An artificial thumb ends in this segment, which presses a key or card against the side of the shut index finger. It hinges on an M3 × 18 screw, its datum, over a tongue 6.4 mm wide and 7.5 mm in radius; shoulders 7.8 mm behind the axis stop it when it is bent 26 degrees, and it grips at about 72. The pad bears 7 N, for which the 0.7 mm closing wire pulls an estimated 110 N. That wire may not bend tighter than 9 mm radius and carries a copper end sleeve, 4 mm across and 5 mm long, fitted before threading. A 2.5 mm elastic return cord comes in 5 mm above the axis and is knotted at its end. Nothing covers the tip, which meets rain, sweat and 70 °C. One hundred are needed each year.

With no cover over it, the plastic itself has to grip. The pad is toothed and 16 mm wide on a 15 mm body, and the end bends down 32 degrees. A facet at 60 degrees to the pad cuts the lower corner of the end and gives the key grip a flat to press with.

The fork is 7.2 mm wide, 0.4 mm clear of the tongue on each side. One cheek has a round seat for the screw head and the other a hexagonal one that holds the nut. The fork's upper corners reach back far enough to meet the shoulders at 26 degrees.

The wire runs over a 9 mm radius sill to its sleeve, in a pocket open below. The sleeve bears on about 9 mm², or 12 MPa at 110 N. The elastic cord comes out through the back, where its knot can be reached.

ABS suits the heat. Filament printing on the flat back leaves the teeth facing up, but the bent end climbs from the bed at only 32 degrees and needs support under it.

CAD program (CadQuery, mm):

```python
"""Thumb tip. The tendon is the closing wire, and the end stop its copper sleeve."""

import math
import cadquery as cq

THUMB_TIP_REST = 26
SLOT_W = 7.2
SLOT_BACK = 9.2
EYE_R = 7.5
STOP_GAP = 0.05
SCREW_HOLE = 3.2
HEAD_SEAT_D, HEAD_SINK = 6.8, 1
NUT_SEAT_AF = 5.9
TENDON_D = 0.7
ELASTIC_BORE, ELASTIC_Z, GROOVE_W = 3, 5, 3.2
GUIDE_R = 9  # least radius of a face on which a tendon runs: D/d = 26
TENDON_WAY = 1.8
ANCHOR_Z, SILL_L, POCKET_W, POCKET_L = -1, 1.5, 4.6, 7.5
SHOULDER = 7.8
TIP_W, TIP_TOP, TIP_BEND, TIP_THICK = 15, 8, 32, 15.5
THUMB = dict(back=27, end=21.5, nose=1, belly=3.6, slot=15, knot=8, seat=19.5)
TOOTH_PITCH, TOOTH_DEPTH, PINCH_FACET = 3, 1.1, 2.5
MID_PAD_Z = -8.5
THUMB_PAD_X, THUMB_PAD_W, THUMB_PAD_H = 7.5, 16, 8

size = THUMB
rest = THUMB_TIP_REST

# On a tip's back where it bends, with X along the bent end.
bent = cq.Location((size["back"], 0, TIP_TOP), (0, 1, 0), TIP_BEND)


def point(x, z):
    """The (x, z) of a point given along the bent end."""
    place = (bent * cq.Location((x, 0, z))).toTuple()[0]
    return place[0], place[2]


def anchor_room():
    """The tendon's passage from the fork over the sill, and the end stop's pocket, which is open to the underside"""
    sill_z = ANCHOR_Z - TENDON_D / 2 - GUIDE_R
    sill = (
        cq.Workplane("XZ", origin=(size["seat"], 0, sill_z))
        .slot2D(2 * SILL_L + 2 * GUIDE_R, 2 * GUIDE_R)
        .extrude(TENDON_WAY, both=True)
    )
    passage = (
        cq.Workplane("XY", origin=(SLOT_BACK - 1, 0, ANCHOR_Z - TENDON_D / 2 - 2 * TENDON_WAY))
        .box(size["seat"] - SLOT_BACK + 1, TENDON_WAY, 3 * TENDON_WAY, centered=(False, True, False))
        .cut(sill)
    )
    pocket = (
        cq.Workplane("YZ", origin=(size["seat"], 0, MID_PAD_Z))
        .slot2D(2 * (ANCHOR_Z - MID_PAD_Z) + POCKET_W, POCKET_W, 90)
        .extrude(POCKET_L)
    )
    return passage.union(pocket)


def knot_tunnel(radius=20):
    """The elastic cord's way from the fork to the back of the bent end."""
    corner = size["slot"] - 2
    end_x, end_z = point(size["knot"] + 3, 1.6)
    turn = math.atan2(ELASTIC_Z - end_z, end_x - corner)
    run = radius * math.tan(turn / 2)
    path = (
        cq.Workplane("XZ")
        .moveTo(SLOT_BACK, ELASTIC_Z)
        .lineTo(corner - run, ELASTIC_Z)
        .tangentArcPoint((corner + run * math.cos(turn), ELASTIC_Z - run * math.sin(turn)), relative=False)
        .lineTo(end_x, end_z)
    )
    return cq.Workplane("YZ", origin=(SLOT_BACK, 0, ELASTIC_Z)).circle(ELASTIC_BORE / 2).sweep(path)


def tip_form():
    """The plain outside of a tip: a flat back that runs out into the round, bent end."""
    half, under = TIP_W / 2, -EYE_R
    pad_x, pad_z = point(size["end"] + 5, -TIP_THICK)
    crook = pad_x + (pad_z - under) / math.tan(math.radians(TIP_BEND))
    bar = (
        cq.Workplane("YZ", origin=(size["end"], 0, -half))
        .moveTo(-half, -60)
        .lineTo(-half, 0)
        .threePointArc((0, half), (half, 0))
        .lineTo(half, -60)
        .close()
        .extrude(-90)
    )
    side = (
        cq.Workplane("XZ", origin=(0, 12, 0))
        .polyline([(-14, under), (crook, under), (pad_x, pad_z), (80, pad_z), (80, TIP_TOP), (-14, TIP_TOP)])
        .close()
        .extrude(24)
        .edges(cq.selectors.NearestToPointSelector((crook, 0, under)))
        .fillet(3)
    )
    form = cq.Workplane(obj=bar.val().moved(bent)).intersect(side)
    # the long edges of the palmar side
    form = (
        form.edges()
        .filter(
            lambda e: abs(abs(e.Center().y) - half) < 0.01
            and e.Center().z < under + 0.01
            and abs(e.tangentAt(0.5).x) > 0.8
        )
        .fillet(size["belly"])
    )
    form = form.faces(">X").edges().fillet(size["nose"])
    return form.faces(">Z").edges("|X").chamfer(1.3)


tip = tip_form()

# its pad, wider than the body, and the facet with which it pinches
grip = (
    cq.Workplane("XY")
    .box(size["end"] - size["nose"] - THUMB_PAD_X, THUMB_PAD_W, THUMB_PAD_H, centered=(False, True, False))
    .edges("|X and <Z")
    .fillet(size["belly"])
    .translate((THUMB_PAD_X, 0, -TIP_THICK))
)
facet = (
    cq.Workplane("XY")
    .rect(30, 30)
    .extrude(-10)
    .rotate((0, 0, 0), (0, 1, 0), -60)
    .translate((size["end"] - PINCH_FACET, 0, -TIP_THICK))
)
tip = tip.union(grip.val().moved(bent)).cut(facet.val().moved(bent))

# round cheeks, whose horns meet the first segment's shoulders
horn = (STOP_GAP - SHOULDER - TIP_TOP * math.sin(math.radians(rest))) / math.cos(math.radians(rest))
cheek = [
    (EYE_R * math.cos(math.radians(a)), EYE_R * math.sin(math.radians(a)))
    for a in (180 + rest, (180 + rest + 265) / 2, 265)
]
tip = tip.cut(
    cq.Workplane("XZ")
    .moveTo(*cheek[0])
    .threePointArc(cheek[1], cheek[2])
    .lineTo(0, -12)
    .lineTo(-20, -12)
    .lineTo(-20, 12)
    .lineTo(horn, 12)
    .lineTo(horn, TIP_TOP)
    .close()
    .extrude(12, both=True)
)

# fork
tip = tip.cut(
    cq.Workplane("XZ")
    .polyline([(-20, -12), (SLOT_BACK, -12), (SLOT_BACK, 3), (EYE_R - 0.3, TIP_TOP + 1), (-20, TIP_TOP + 1)])
    .close()
    .extrude(SLOT_W / 2, both=True)
)

# The recesses in the fork's cheeks; the hexagonal one keeps a nut from turning, and also takes a head.
seat_y = TIP_W / 2 - HEAD_SINK
tip = (
    tip.cut(cq.Workplane("XZ").circle(SCREW_HOLE / 2).extrude(TIP_W / 2, both=True))
    .cut(
        cq.Workplane("XZ", origin=(0, seat_y, 0))
        .polygon(6, NUT_SEAT_AF / math.cos(math.radians(30)))
        .extrude(-2 * HEAD_SINK)
    )
    .cut(cq.Workplane("XZ", origin=(0, -seat_y, 0)).circle(HEAD_SEAT_D / 2).extrude(2 * HEAD_SINK))
)

# open run of the elastic cord
tip = tip.cut(
    cq.Workplane("XZ")
    .moveTo(0, ELASTIC_Z - ELASTIC_BORE / 2 - 0.4)
    .rect(size["slot"], 8, centered=False)
    .extrude(GROOVE_W / 2, both=True)
)
tip = tip.cut(knot_tunnel()).cut(anchor_room())

# toothed pad
teeth = round((size["end"] - 10) / TOOTH_PITCH)
across = (
    cq.Workplane("XZ")
    .pushPoints([(size["end"] - 3.5 - k * TOOTH_PITCH, -TIP_THICK) for k in range(teeth)])
    .polygon(4, 2 * TOOTH_DEPTH)
    .extrude(12, both=True)
)
along = (
    cq.Workplane("YZ", origin=(size["end"], 0, -TIP_THICK))
    .rarray(TOOTH_PITCH, 1, 3, 1)
    .polygon(4, 2 * (TOOTH_DEPTH - 0.2))
    .extrude(TOOTH_PITCH * (1 - teeth) - 3.5)
)
tip = tip.cut(across.val().moved(bent)).cut(along.val().moved(bent))

result = tip
```
